- Holds a small motor driver upright beside the slewing motor of a robot arm, and turns with the arm.
- Datum: top face of the turret's 10 mm steel plate, to which the stand's foot is joined for good.
- The driver measures 110 x 38 x 22 mm and weighs 0.11 kg. Its two ear holes lie one above the other, at 181 and 305 mm. Each ear ends 7 mm beyond its hole.
- The motor is 84 mm in diameter, and its axis stands 64 mm from the stand's.
- A snagged lead may pull 50 N at the upper hole.
- Outdoor use in dry weather. One a year.

A snagged lead sets the load: 50 N at 305 mm is 15 N m at the foot. In 25 x 25 x 1.5 mm S235 tube that gives about 15 MPa, so a plain post needs no brace. It also leaves 9 mm to the motor's can.

The tube is sawn square to 318 mm, which carries it 6 mm past the driver's upper ear. The foot is welded straight to the plate.

Two 3.3 mm holes in one face, 124 mm apart, are pilots for 4.2 mm tapping screws. The 1.5 mm wall is enough for them with a driver this light, and no nut has to be reached inside the tube. They are drilled in a jig before welding. The stand is powder coated with the turret.

CAD program (CadQuery, mm):

```python
"""Driver stand, drawn lying down: its foot is at x = 0, and x points up from the turret's plate."""

import cadquery as cq


def row(count, pitch, centre=0):
    return [centre + (k - (count - 1) / 2) * pitch for k in range(count)]


TRUSS_TUBE = (25, 25, 1.5, 2)  # w, h, wall, r
PLATE = 5
TAPPING_PILOT = 3.3
DECK_Z = 434
EAR = 14
SLEW_GEAR_Z = DECK_Z + PLATE
SLEW_GEAR_W = 15
SLEW_SEAT = 2
SLEW_W = 15
SLEW_RING_Z = SLEW_GEAR_Z + SLEW_GEAR_W - SLEW_SEAT
SLEW_SPACER = 5.5
TURRET_SEAT = 0.5
TURRET_Z, TURRET_PLATE = SLEW_RING_Z + SLEW_W + SLEW_SPACER - TURRET_SEAT, 10
TURRET_TOP_Z = TURRET_Z + TURRET_PLATE
STAND_TOP_Z = 800
SLEW_DRIVER_LENGTH = 110  # held by an ear at each end
SLEW_DRIVER_Z = 725


def tube(section, length):
    """A sawn tube along x from 0, w wide along y and h high along z."""
    w, h, wall, r = section
    outer = cq.Workplane("YZ").rect(w, h).extrude(length).edges("|X").fillet(r)
    bore = (
        cq.Workplane("YZ")
        .rect(w - 2 * wall, h - 2 * wall)
        .extrude(length)
        .edges("|X")
        .fillet(r - wall)
    )
    return outer.cut(bore)


def wall_holes(section, stations, d):
    """Holes in the top face of a tube."""
    w, h, wall, r = section
    return (
        cq.Workplane("XY", origin=(0, 0, h / 2))
        .pushPoints([(x, 0) for x in stations])
        .circle(d / 2)
        .extrude(-(wall + 1))
    )


stand = tube(TRUSS_TUBE, STAND_TOP_Z - TURRET_TOP_Z).cut(
    wall_holes(TRUSS_TUBE, row(2, SLEW_DRIVER_LENGTH + EAR, SLEW_DRIVER_Z - TURRET_TOP_Z), TAPPING_PILOT)
)

result = stand
```
